- Outer shell of a mower's front carriage. A touch anywhere in front slides it back 8 mm; one corner may give way alone.
- Datum, in mm: x rearward from the rear axle, y from the centre line, z from the ground, all with the body level. In use the body dips its nose 2° about the rear axle, so the shell stands 8 to 15 mm lower.
- Beam below: top at z 134. Posts 6.9 across rise from shoulders at z 143 to screwed washers 12 across at z 146.3, at (−343, ±46), (−305, ±128). Springs 9 across push forward at (−341, ±66, 138). Magnets end at z 142.5, at (−330, ±84). Two more, on the caster stems, end at z 141, at (−323, ±106), and drop 6 mm when the mower is lifted.
- It carries a board 14 × 226, centred at x −327, which senses the magnets from above and must stay dry; 14 mm sensors looking down at (−397, ±150); radars at (−367, ±157), screws 32 apart, seat z 135; and a cover from z 146 up, screwed from below at (−360, ±58), (−384, ±134), (−304, ±149).
- Six plugs clip into 4.8 mm holes at x −340, y ±133, ±143, ±153. Leads from the sensors below come up at (−370, ±128), and the board's cable goes down at (−358.5, 7), each with its plug.
- The body's nose is at x −288 within y ±60. Pivot and cable leave rearward within y ±45.
- Load: 250 N rearward at (−410, ±150, 135).
- Sun, rain. 4,000 a year.

The shell takes knocks and sun, so it is moulded in ASA, 3 mm thick, with its edge turned down to z 121 round the beam.

Its plate slides on the posts' shoulders in slots 15.1 mm long, which allow 8 mm. The inner slots are 7.4 wide and guide. The outer ones are 9.6 wide, so the shell can turn a little when one corner is hit. A blow of 250 N at y 150 lands outside the posts, so the outer one on that side takes 250 × (150 + 128)/(2 × 128) = 271 N, and the plate sees 271/(6.9 × 3) = 13 MPa.

Two tabs meet the springs. The rear edge at y 60 starts 10 mm from the nose, so it stays clear at full travel. A notch 90 mm wide lets pivot and cable out.

The board lies on four pegs in a trough with a closed floor. Its sensors read the magnets through that floor, so it needs no hole. But the trough is open above, and spray comes up through the slots and lead holes beside it, so it must be filled with resin to z 153, over the board. Slit sleeves hold the downward sensors, and bosses the radars.

The model, in build123d:

```python
"""Bumper."""

import math
from build123d import *

DRAFT = math.tan(math.radians(0.6))
SHUT_OFF = math.tan(math.radians(3.5))  # edges of windows along which the halves of a mould shut on each other
SKIN = 3  # wall
PILOT = {2.9: 2.3, 3.5: 2.8, 4.2: 3.4}
CLEAR = {2.9: 3.2, 3.5: 3.9, 4.2: 4.6}
BOSS = {2.9: 6, 3.5: 7, 4.2: 8.4}
BUMPER_PLAN = [(-382, 0, 550), (-367.5, 112, 8), (-418, 123, 14), (-404, 181.5, 14), (-236, 181.5, 14), (-236, 136, 5), (-279, 129, 3), (-301, 50, 60), (-304, 0, 100)]
BUMPER_Z, BUMPER_TOP, BUMPER_EDGE = 121, 146, 4.5
BUMP_TRAVEL = 8  # the sensors trip at 1.5
BUMPER_PANEL = [(-350, 173, 1), (-245, 173, 2), (-245, 130, 0), (-280, 124, 0), (-280, 157, 0), (-350, 168, 1)]
BUMPER_NOTCH = 90
COVER_GATE_W, GATE_POCKET = 7, 0.8  # the cover's gate, at its rear edge, and the room for its stub in the bumper
COVER_PLAN = [(-376, 0, 500), (-362, 115.5, 9), (-412, 126, 6), (-398, 174, 6), (-279, 157.5, 17), (-290, 113, 60), (-306, 50, 100), (-309, 0, 100)]
COVER_SCREWS = [(-360, 58), (-384, 134), (-304, 149)]
EYE_D = 14
DROP_AT, DROP_Z, RADAR_AT, RADAR_Z, RADAR_PITCH = (-397, 150), 124, (-367, 157), 135, 32
LEAD_HOLE, LEAD_HOLE_D, TRUNK_WINDOW = (-370, 128), 14, (-358.5, 7, 17, 32)  # each lets its plug through; x, y, length, width
POSTS, POST_D, POST_PLAY = [(-343, 46), (-305, 128)], 7, (0.4, 2.6)  # the inner posts guide, the outer ones let one horn give way alone
SPRING_Y = 66
SPRING_X = -341
SPRING_Z = 138
BUMP_BOARD = (14, 226)
BUMP_BOARD_X = -327
BUMP_BOARD_Z = 148
BUMP_BOARD_PEGS = [(0, 42), (0, 95)]
POT_PLAY = 0.5
POT_WALL = 1.6
POT_TOP = 153.5
POD_PLUG_X = -340
POD_PLUGS_Y = (133, 143, 153)
POD_PLUG_HOLE = 4.8
SIDES = (-1, 1)  # left, right


def both(points):
    """The points and their mirror images across the centre line."""
    return [(x, y * side, *rest) for x, y, *rest in points for side in (SIDES if y else (1,))]


def whole(plan):
    """A closed plan from its right half."""
    return plan + [(x, -y, r) for x, y, r in reversed(plan) if y]


def flipped(corners, side):
    return [(x, y * side, *rest) for x, y, *rest in corners]


def outline(corners, inset=0, front=0, rear=0, least=0.5):
    """A rounded polygon, drawn in by inset all round, and further on the edges that face the front or the rear; no radius shrinks under least."""
    points = [Vector(x, y) for x, y, _ in corners]
    hand = math.copysign(1, sum(a.cross(b).Z for a, b in zip(points, points[1:] + points[:1])))
    sides = []
    for a, b in zip(points, points[1:] + points[:1]):
        way = (b - a).normalized()
        out = Vector(way.Y, -way.X) * hand
        sides.append((a - out * (inset + front * max(-out.X, 0) + rear * max(out.X, 0)), way))
    bends = []
    for (a, u), (b, v), (_, _, radius) in zip(sides[-1:] + sides[:-1], sides, corners):
        corner = a + u * ((b - a).cross(v).Z / u.cross(v).Z)
        turn = math.atan2(u.cross(v).Z, u.dot(v))
        radius = radius and max(radius - inset * math.copysign(1, turn * hand), least)
        reach = radius * math.tan(abs(turn) / 2)
        bends.append((corner - u * reach, corner + (v - u).normalized() * radius * (1 / math.cos(turn / 2) - 1), corner + v * reach))
    edges = []
    for (start, middle, end), following in zip(bends, bends[1:] + bends[:1]):
        if start != end:
            edges.append(Edge.make_three_point_arc(start, middle, end))
        edges.append(Edge.make_line(end, following[0]))
    return Wire(edges)


def tapered(corners, *levels):
    """A drafted body through levels (z, inset, front, rear, least radius) of one plan."""
    return Solid.make_loft([Pos(0, 0, z) * outline(corners, *insets) for z, *insets in levels], ruled=True)


def turned(*profile):
    """A body of revolution about z, from points (radius, z)."""
    return Solid.revolve(Face(Wire.make_polygon([(r, 0, z) for r, z in profile])), 360, Axis.Z)


def post(d, root, tip):
    """A drafted boss or core pin that is d across at its tip."""
    return turned((0, root), (d / 2 + abs(tip - root) * DRAFT, root), (d / 2, tip), (0, tip))


def pilot(size, mouth, floor):
    """The cored hole for a thread-forming screw, with its lead-in."""
    way, r = math.copysign(1, floor - mouth), PILOT[size] / 2
    return turned((0, mouth), (r + 0.5, mouth), (r, mouth + 0.5 * way), (r - (abs(floor - mouth) - 0.5) * DRAFT * 0.9, floor), (0, floor))


def rib(x0, x1, y0, y1, root, tip, lean=DRAFT):
    """A drafted block that has these sizes at its tip."""
    return tapered([(x0, y0, 0), (x1, y0, 0), (x1, y1, 0), (x0, y1, 0)], (root, -abs(tip - root) * lean), (tip, 0))


PLATE_Z = BUMPER_TOP - SKIN  # the bumper rides on the beam's posts here


def bumper_form(inset, bottom=BUMPER_Z):
    with BuildPart() as form:
        add(tapered(whole(BUMPER_PLAN), (bottom, inset), (BUMPER_TOP - inset, inset + 0.3)))
        fillet(form.faces().sort_by(Axis.Z)[-1].edges(), BUMPER_EDGE - inset)
    return form.part


def pot_form(inset, bottom, top):
    """The room in the bump board's trough, or that room drawn in by inset."""
    half_l, half_w = (size / 2 + POT_PLAY for size in BUMP_BOARD)
    lean = (top - bottom) * DRAFT * (1 if inset < 0 else -1)
    return tapered(whole([(BUMP_BOARD_X - half_l, half_w, 3), (BUMP_BOARD_X + half_l, half_w, 3)]), (bottom, inset), (top, inset + lean))


def board_pegs():
    peg = turned((0, BUMPER_TOP - 1), (2.55, BUMPER_TOP - 1), (2.5, BUMP_BOARD_Z), (1.55, BUMP_BOARD_Z), (1.5, BUMP_BOARD_Z + 2), (1.1, BUMP_BOARD_Z + 2.5), (0, BUMP_BOARD_Z + 2.5))
    return [Pos(BUMP_BOARD_X + x, y) * peg for x, y in both(BUMP_BOARD_PEGS)]


def pod_plugs():
    return [(POD_PLUG_X, side * y) for side in SIDES for y in POD_PLUGS_Y]


def bumper_notch():
    """The way out at the rear, for the pivot and the harness."""
    return rib(-315, -290, -BUMPER_NOTCH / 2, BUMPER_NOTCH / 2, BUMPER_Z - 1, PLATE_Z, SHUT_OFF)


with BuildPart() as bumper:
    add(bumper_form(0))
    add(bumper_form(SKIN, BUMPER_Z - 1), mode=Mode.SUBTRACT)
    for side in SIDES:
        add(tapered(flipped(BUMPER_PANEL, side), (BUMPER_TOP - 0.7, 0.1), (BUMPER_TOP + 1, -0.1)), mode=Mode.SUBTRACT)
        add(rib(SPRING_X - 3, SPRING_X, side * SPRING_Y - 3.6, side * SPRING_Y + 3.6, PLATE_Z + 1, SPRING_Z - 3.5))  # tab on the spring
    add(bumper_notch(), mode=Mode.SUBTRACT)
    add(rib(COVER_PLAN[-1][0] - SKIN - 1, BUMPER_PLAN[-1][0], -COVER_GATE_W / 2 - 1, COVER_GATE_W / 2 + 1, BUMPER_TOP + 1, BUMPER_TOP - GATE_POCKET), mode=Mode.SUBTRACT)
    with Locations(*both([DROP_AT])):
        add(post(EYE_D + 4, PLATE_Z + 1, DROP_Z))  # sleeve of a drop sensor, slit for its lead
        add(post(EYE_D + 0.05, DROP_Z, PLATE_Z), mode=Mode.SUBTRACT)
        add(rib(0, EYE_D, -1.5, 1.5, DROP_Z, PLATE_Z), mode=Mode.SUBTRACT)
    with Locations(*both([(RADAR_AT[0], RADAR_AT[1] + way * RADAR_PITCH / 2) for way in SIDES])):
        add(post(BOSS[2.9], PLATE_Z + 1, RADAR_Z))
        add(pilot(2.9, RADAR_Z, PLATE_Z), mode=Mode.SUBTRACT)
    add(pot_form(-POT_WALL, BUMPER_TOP - 1, POT_TOP))  # the sensors read their magnets through its closed floor
    add(pot_form(0, BUMPER_TOP, POT_TOP), mode=Mode.SUBTRACT)
    add(board_pegs())
    with BuildSketch(Plane.XY.offset(PLATE_Z)):
        for (x, y), play in zip(POSTS, POST_PLAY):
            with Locations(*both([(x - BUMP_TRAVEL / 2, y)])):
                SlotOverall(BUMP_TRAVEL + POST_D + 0.1, POST_D + play)
        with Locations(TRUNK_WINDOW[:2]):  # the carriage lead dips through here
            RectangleRounded(*TRUNK_WINDOW[2:], 4)
        with Locations(*both([LEAD_HOLE])):
            Circle(LEAD_HOLE_D / 2)
        with Locations(*pod_plugs()):
            Circle(POD_PLUG_HOLE / 2)
        with Locations(*both(COVER_SCREWS)):
            Circle(CLEAR[3.5] / 2)
    extrude(amount=SKIN, mode=Mode.SUBTRACT)

result = bumper.part
```
